- Slim arm that carries 25 kg into an open press die. Datum: tool axis and the arm's underside; distances run back from the tool.
- A riser plate supports it from 760 mm back to its rear end, with countersunk M5 screws from below at ±30 mm across, and two 6 mm pins.
- A toothed belt, 25 mm wide, runs inside from the tool axis to a drive 910 mm back. It lies 11 to 36 mm up, 53 mm wide over both runs; the pulleys are 55 mm across.
- Below the tool axis: a bearing unit with a 57.9 mm pilot and M5 screws on a 75 mm circle.
- The tool drive's deck lies on top at the rear, on M4 screws at ±29 mm.
- A 6 mm vacuum tube comes in through the roof 685 mm back, in a grommet for a 10 mm hole. It runs along the floor to an elbow, 10 mm across, that stands on the bearing unit 39 mm back and reaches to 59 mm back.
- Also screwed on: a lid over the tool axis (M6, 38 mm before and behind it), the belt's jack block on top (M5 at ±29 mm, 669 mm back), a cover at each end (four M4 at ±30.5 mm, 5 and 40 mm up), and a cable chain's bracket on the right, seen toward the tool (M4, 40 mm up, 792 and 819 mm back).
- Load up to 250 mm off the tool axis.
- The die leaves 70 mm of height.
- 150 a year.

The belt has to run inside and the height is limited, so the arm is a closed box, which also resists the 61 N m of twist from an offset load. It measures 72 × 45 mm and 1,021 mm long.

The walls are 3 mm, the floor and roof 6 mm. With its load 250 mm ahead of the tool axis, the arm bears 245 × (0.76 + 0.25) = 247 N m at the riser's front edge, or about 15 MPa. The tip then sinks 2.1 mm from the arm's own bending, against 1.4 mm with the load on the axis. Stiffness governs, so an ordinary extrusion alloy will do.

An extrusion lets me put metal where the threads are. Ledges along the inner corners give 9 mm of depth below for M5 and 8 mm above for M4. The belt passes between them, 2 mm over the lower and 1 mm under the upper, because it sags downward.

Each pulley needs a way in. A 58 mm bore at the tool axis also centres the bearing unit, and a slot of the same width in the roof admits the drive pulley.

The part in build123d (millimetres):

```python
"""Arm. The tool axis lies at x = 0, y = 610; the arm runs back from it toward -y, and its underside is z = 0."""

import functools
import math
from typing import NamedTuple
from build123d import *

NX = (-1, 0, 0)
PY = (0, 1, 0)
NY = (0, -1, 0)
PZ = (0, 0, 1)
NZ = (0, 0, -1)
COVER_T = 1.52
RIB_T = 9.53
PITCH = {3: 0.5, 4: 0.7, 5: 0.8, 6: 1, 8: 1.25, 10: 1.5, 12: 1.75, 14: 1.5, 16: 2}
CORE = {3: 2.5, 4: 3.3, 5: 4.2, 6: 5, 8: 6.8, 10: 8.5, 12: 10.2, 14: 12.5, 16: 14}
DRILL_POINT = 0.3  # height of a 118 degree point, in diameters
BELT_TAKE_UP = 8
BEAM_Z = 1056
RISER_Z = 86
RISER_T = RIB_T
ARM_W = 72
ARM_H = 45
HOUSING_REAR = -365
ARM_TIP = 658
TOOL_Y = 610
DRIVE_Y = -300
TIP_SCREW = 38
PORT_X = 30.5
PORT_ZS = (5, 40)
BRACKET_SCREW_YS = (-209, -182)
ARM_WALL, ARM_FLOOR, ARM_BOSS, ARM_BOLT_X, ARM_BOLT_YS = 3, 6, (11, 9), 30, (-335, -255, -210, -165)
ARM_LEDGE = 8  # depth of the upper screw ledges, under which the belt runs free
ARM_WINDOW = 58
WINDOW_SLACK = 14
DECK_SCREW_X = 29
DECK_SCREW_YS = (-339, -235, -105)
AIR_DROP_Y = -75
JACK_Y = -59
BOSS_CIRCLE = 75
YOKE_SCREW_ANGLE = 40
CAP_SCREW_ANGLE = 72
TUBE_GROMMET = (10, 6.4, 14)
FITTING_Y, FITTING_SLOT = -39, (13, 18)  # width, length
ARM_Z = BEAM_Z + RISER_Z + RISER_T
ARM_REAR = HOUSING_REAR + COVER_T
DECK_Z = ARM_Z + ARM_H


class Bore(NamedTuple):
    """A drilled hole. thread: its tapped length; sink: a countersink's diameter; head and seat: a counterbore's diameter and depth."""

    at: tuple
    along: tuple
    d: float
    depth: float
    through: bool = True
    tap: int = 0
    thread: float = 0
    sink: float = 0
    head: float = 0
    seat: float = 0
    ream: bool = False


def on_x(x, points):
    return [(x, y, z) for y, z in points]


def on_y(y, points):
    return [(x, y, z) for x, z in points]


def on_z(z, points):
    return [(x, y, z) for x, y in points]


def grid(us, vs):
    return [(u, v) for u in us for v in vs]


def pair(half, middle=0):
    return (middle - half, middle + half)


def polar(circle, angles, centre=(0, 0)):
    return [(centre[0] + circle / 2 * math.cos(math.radians(a)), centre[1] + circle / 2 * math.sin(math.radians(a))) for a in angles]


def plain(d, points, along, depth, through=True):
    return [Bore(p, along, d, depth, through) for p in points]


def tapped(m, points, along, depth):
    return [Bore(p, along, CORE[m], depth, tap=m, thread=depth) for p in points]


def blind(m, points, along, thread):
    return [Bore(p, along, CORE[m], thread + 3 * PITCH[m], False, m, thread) for p in points]


def reamed(d, points, along, depth, through=True):
    return [Bore(p, along, d, depth, through, ream=True) for p in points]


def about(origin, bores):
    """The bores in the coordinates of a piece whose origin lies there."""
    return [b._replace(at=tuple(u - v for u, v in zip(b.at, origin))) for b in bores]


def facing(at, way, x_way=None):
    """The place of a piece whose z axis points that way."""
    return Location(Plane(at, x_dir=x_way, z_dir=way))


def turned(profile):
    """A body of revolution about z, from (diameter, z) corners."""
    with BuildPart() as body:
        with BuildSketch(Plane.XZ):
            Polygon(*[(d / 2, z) for d, z in profile], align=None)
        revolve(axis=Axis.Z)
    return body.part


@functools.cache
def bore_room(bore):
    mouth = [(bore.d, 0)]
    if bore.sink:
        mouth = [(bore.sink, 0), (bore.d, (bore.sink - bore.d) / 2)]
    if bore.head:
        mouth = [(bore.head, 0), (bore.head, bore.seat), (bore.d, bore.seat)]
    if bore.tap and bore.thread < bore.depth:
        mouth = [(bore.tap, 0), (bore.tap, bore.thread), (bore.d, bore.thread)]
    elif bore.tap:
        return turned([(0, 0), (bore.tap, 0), (bore.tap, bore.depth), (0, bore.depth)])
    return turned([(0, 0), *mouth, (bore.d, bore.depth), (0, bore.depth + (0 if bore.through else DRILL_POINT * bore.d))])


def drill(bores):
    kinds = {}
    for bore in bores:
        kinds.setdefault(bore._replace(at=None, along=None), []).append(facing(bore.at, bore.along))
    for kind, places in kinds.items():
        with Locations(*places):
            add(bore_room(kind), mode=Mode.SUBTRACT)


def cylinder(d, z0, z1, at=(0, 0), mode=Mode.ADD):
    with Locations((*at, (z0 + z1) / 2)):
        Cylinder(d / 2, abs(z1 - z0), mode=mode)


def rectangle(us, vs, radius=0, mode=Mode.ADD):
    with Locations((sum(us) / 2, sum(vs) / 2)):
        if radius:
            RectangleRounded(abs(us[1] - us[0]), abs(vs[1] - vs[0]), radius, mode=mode)
        else:
            Rectangle(abs(us[1] - us[0]), abs(vs[1] - vs[0]), mode=mode)


ARM_BOLTS = grid(pair(ARM_BOLT_X), ARM_BOLT_YS)
ARM_PINS = [(-ARM_BOLT_X, -322), (ARM_BOLT_X, -187)]
PORTS = grid(pair(PORT_X), [ARM_Z + z for z in PORT_ZS])
BRACKET_SCREWS = grid(BRACKET_SCREW_YS, [ARM_Z + PORT_ZS[1]])
DECK_SCREWS = grid(pair(DECK_SCREW_X), DECK_SCREW_YS)
JACK_BOLTS = grid(pair(DECK_SCREW_X), [JACK_Y])
TIP_SCREWS = grid([0], pair(TIP_SCREW, TOOL_Y))
YOKE_BOLTS, BOSS_BOLTS = (polar(BOSS_CIRCLE, (*pair(a), *pair(a, 180)), (0, TOOL_Y)) for a in (YOKE_SCREW_ANGLE, CAP_SCREW_ANGLE))
ARM_AT, WINDOW_YS = (0, 0, ARM_Z), (DRIVE_Y - BELT_TAKE_UP / 4, DRIVE_Y + WINDOW_SLACK)
FITTING_SLOT_END = TOOL_Y + FITTING_Y - FITTING_SLOT[1]
ARM_HOLES = about(ARM_AT, tapped(5, on_z(ARM_Z, ARM_BOLTS + YOKE_BOLTS), PZ, ARM_BOSS[1]) + reamed(6, on_z(ARM_Z, ARM_PINS), PZ, ARM_BOSS[1])
                  + tapped(4, on_z(DECK_Z, DECK_SCREWS), NZ, ARM_LEDGE) + tapped(5, on_z(DECK_Z, JACK_BOLTS), NZ, ARM_LEDGE)
                  + tapped(6, on_z(DECK_Z, TIP_SCREWS), NZ, ARM_FLOOR) + plain(TUBE_GROMMET[0], [(0, AIR_DROP_Y, DECK_Z)], NZ, ARM_FLOOR)
                  + blind(4, on_x(ARM_W / 2, BRACKET_SCREWS), NX, 7.7) + blind(4, on_y(ARM_REAR, PORTS), PY, 12) + blind(4, on_y(ARM_TIP, PORTS), NY, 12))


def arm_section():
    with BuildSketch() as section:
        rectangle(pair(ARM_W / 2), (0, ARM_H))
        chamfer(section.vertices(), 1)
        rectangle(pair(ARM_W / 2 - ARM_WALL), (ARM_BOSS[1], ARM_H - ARM_LEDGE), mode=Mode.SUBTRACT)
        rectangle(pair(ARM_W / 2 - ARM_BOSS[0]), (ARM_FLOOR, ARM_H - ARM_FLOOR), mode=Mode.SUBTRACT)
    return section.sketch


with BuildPart() as arm:
    with BuildSketch(Plane.XZ.offset(-ARM_TIP)):
        add(arm_section())
    extrude(amount=ARM_TIP - ARM_REAR)
    with BuildSketch(Plane.XY.offset(ARM_H)):  # the drive pulley goes into the slack belt at this window's front end
        with Locations((0, sum(WINDOW_YS) / 2)):
            SlotCenterToCenter(WINDOW_YS[1] - WINDOW_YS[0], ARM_WINDOW, rotation=90)
    extrude(amount=ARM_FLOOR - ARM_H, mode=Mode.SUBTRACT)
    cylinder(ARM_WINDOW, 0, ARM_H, (0, TOOL_Y), Mode.SUBTRACT)  # the bearing unit's pilot below, and the window under the lid above
    with BuildSketch():  # way of the vacuum fitting
        SlotCenterPoint((0, (FITTING_SLOT_END + TOOL_Y) / 2), (0, FITTING_SLOT_END), FITTING_SLOT[0])
    extrude(amount=ARM_FLOOR, mode=Mode.SUBTRACT)
    drill(ARM_HOLES)

result = arm.part
```
